This is the fixed core of a drone's outrunner motor: it holds the stator outside and the shaft's bearings inside. Heights are in mm from the mounting face.

- Mounting: on a 2 mm plate, with four M3 screws from below, on a 32 circle. The plate is 48 wide, centred, and runs on past the flange both at the leads, where it has a hole for them, and opposite.
- Stator: bore 22, from 9 to 24, glued on; windings stick out 2.3 at each end.
- Two bearings, 8 × 16 × 5, at 2 to 7 and 22 to 27. The lower takes all lift. The upper must slide on a wave washer 15.8 × 12.5, 1 high when fitted, just below it.
- A 10 mm spacer turns between the inner rings.
- The rotor's ring, 65.6 inside, starts at 6; its ceiling is at 27.5.
- Three 3.5 mm leads leave through the mounting face at radius 23.5, side by side.
- Lift 80 N, torque 2.5 N m.
- Rain and spray get in and must drain.
- 1,200 a year.

Stator and bearings must share one axis, so this is a turned part. Stator seat and upper bearing seat are cut in one chucking; a collet on the stator seat then centres the lower one. 6061-T6 carries the stator's heat away, and anodising protects it. The bore is plugged for that: a layer of 0.01 mm would narrow each bearing seat by as much, and the upper ring would stick.

The lower seat is 15.99 mm, a light press. Aluminium outgrows the steel ring, and the press is gone when both are some 55 K warmer, so retaining compound holds the ring too. Lift pushes that ring up against a shoulder where the bore narrows to 14 mm, which still clears the spacer. The upper seat is 16.01 mm, so its ring can slide on the wave washer.

The stator seat is 21.97 mm, for glue. A torque of 2.5 N m loads the bond with only 0.2 MPa. A 26 mm step below sets the stator's height.

The flange is 60 mm across and 5 mm thick, 1 mm below the rotor's ring. It has three curved windows, 7 mm wide at radius 23.5, clear of the M3 threads. One lets the leads through, and the two at the sides drain past the plate's edges, through gaps 3 mm wide. A fourth, opposite the leads, would be closed by the plate and hold up to 0.8 mL of water, so the flange is left whole there, and water runs off its rim. The top ends at 27, 0.5 mm below the rotor.

The model, in FreeCAD:

```python
"""Motor base. Carries the stator outside and two 688 bearings inside. The windows at +Y and -Y drain it, and the one at -X passes the phase leads."""

import math
import FreeCAD as App
import Part
from FreeCAD import Vector

MOTOR_BOLTS = 32
BASE_D, BASE_T, BASE_STEP_D, BASE_H = 60, 5, 26, 27
BASE_WINDOW_R, BASE_WINDOW_W, BASE_WINDOW_ARC = 23.5, 7, 44
BASE_WINDOW_AT = (90, 180, 270)  # none at +X, where the motor plate would close it and hold water
STATOR_BORE = 22
STATOR_Z = 9
BEARING_D = 16
BEARING_W = 5
BEARING_WAIST = 14
BEARING_Z, BEARING_SEAT = (2, BASE_H - BEARING_W), BEARING_D - 0.01  # the lower ring is pressed in and takes the lift
FLOAT_SEAT, WAVE_WASHER = BEARING_D + 0.01, (15.8, 12.5, 1)  # the upper ring slides, on a wave washer
GLUE = 0.03


def polar(r, angle):
    return Vector(r * math.cos(math.radians(angle)), r * math.sin(math.radians(angle)), 0)


Z = Vector(0, 0, 1)


def turned(profile):
    """Revolves (radius, z) points about Z."""
    points = [Vector(r, 0, z) for r, z in profile]
    section = Part.Face(Part.makePolygon(points + points[:1]))
    return section.revolve(Vector(0, 0, 0), Z, 360)


MOTOR_SCREWS = [polar(MOTOR_BOLTS / 2, 45 + 90 * k) for k in range(4)]


def arc_slots(radius, width, arc, angles):
    slots = []
    inner, outer = radius - width / 2, radius + width / 2
    for angle in angles:
        start, end = angle - arc / 2, angle + arc / 2
        start_tip = polar(radius, start) + polar(width / 2, start - 90)
        end_tip = polar(radius, end) + polar(width / 2, end + 90)
        edges = [
            Part.Arc(polar(outer, start), polar(outer, angle), polar(outer, end)).toShape(),
            Part.Arc(polar(outer, end), end_tip, polar(inner, end)).toShape(),
            Part.Arc(polar(inner, end), polar(inner, angle), polar(inner, start)).toShape(),
            Part.Arc(polar(inner, start), start_tip, polar(outer, start)).toShape(),
        ]
        slots.append(Part.Face(Part.Wire(edges)))
    return slots


BASE_OUTSIDE = [(BASE_D / 2 - 0.5, 0), (BASE_D / 2, 0.5), (BASE_D / 2, BASE_T), (BASE_STEP_D / 2, BASE_T), (BASE_STEP_D / 2, STATOR_Z), ((STATOR_BORE - GLUE) / 2, STATOR_Z), ((STATOR_BORE - GLUE) / 2, BASE_H - 0.5), ((STATOR_BORE - GLUE) / 2 - 0.5, BASE_H)]
BASE_UPPER_SEAT = [(FLOAT_SEAT / 2 + 0.3, BASE_H), (FLOAT_SEAT / 2, BASE_H - 0.3), (FLOAT_SEAT / 2, BEARING_Z[1] - WAVE_WASHER[2]), (BEARING_WAIST / 2, BEARING_Z[1] - WAVE_WASHER[2])]
BASE_LOWER_SEAT = [(BEARING_WAIST / 2, BEARING_Z[0] + BEARING_W), (BEARING_SEAT / 2, BEARING_Z[0] + BEARING_W), (BEARING_SEAT / 2, 0.5), (BEARING_SEAT / 2 + 0.5, 0)]

part = turned(BASE_OUTSIDE + BASE_UPPER_SEAT + BASE_LOWER_SEAT)
for slot in arc_slots(BASE_WINDOW_R, BASE_WINDOW_W, BASE_WINDOW_ARC, BASE_WINDOW_AT):
    part = part.cut(slot.extrude(Z * BASE_T))
for p in MOTOR_SCREWS:
    part = part.cut(Part.makeCylinder(3 / 2, BASE_T, p, Z))

result = part
Part.show(result)
```
